When a small 120 V breaker opens on a fault of up to 10 kA, its arc has to be drawn away from the contacts and cut into short lengths. Design the plate that does this; four stand in a row, 2.5 mm apart, across the path of the moving contact.

Take the breaker's middle plane as X 0, and Y up toward the handle. The chamber is 14.8 wide. Cheeks on both sides leave a chute 11 wide and can be slotted to hold the plates, between Y −30 and −14. The contact arm, 9 wide, sweeps through all four places; its lowest point comes down to about Y −23. The plates must stay apart and are dropped in by hand before the housing is closed. We need 1,824,000 a year.

Steel, because it is magnetic: the arc's own field pulls it into the plate. Four plates make five short arcs in series, each with its own voltage drop at the metal, which helps the arc to stay out after current zero.

The plate is a U of 0.8 mm DC01, 14.6 wide and 12 high. Its notch is 11 mm wide, so the 9 mm arm passes with 1 mm each side, and its floor at Y −25 stays about 2 mm below the arm. The legs are 1.8 mm wide and lie in the cheeks' slots, which keep the plates apart without fasteners.

At 1.8 million a year it is blanked in one stroke, with 0.6 mm corners, then tumbled and zinc plated. It is symmetrical, so it can go in either face first.

The model, in build123d:

```python
"""Splitter plate. The arm swings through the notches of four such plates, which draw the arc in and cut it into five."""

from build123d import *

ROOT = 0.6
ROOM_HALF = 7.4
CASE_PLAY = 0.1
BAFFLE_YS = (-32.5, -25)
SPLITTER_THICK = 0.8
SPLITTER_YS = (-28, -16)
CHUTE_HALF = 5.5


def round_corners(sketch, radius, sharp):
    fillet([v for v in sketch.vertices() if all(v.distance_to(p) > 0.01 for p in sharp)], radius)


def rounded(points, radius, plane=Plane.XY, sharp=()):
    with BuildSketch(plane) as sketch:
        Polygon(*points, align=None)
        round_corners(sketch, radius, sharp)
    return sketch.sketch


def mirrored(path):
    return path + [(-x, y) for x, y in reversed(path)]


(low, high), edge = SPLITTER_YS, ROOM_HALF - CASE_PLAY
with BuildPart() as part:
    extrude(rounded(mirrored([(edge, low), (edge, high), (CHUTE_HALF, high), (CHUTE_HALF, BAFFLE_YS[1])]), ROOT), SPLITTER_THICK / 2, both=True)

result = part.part
```
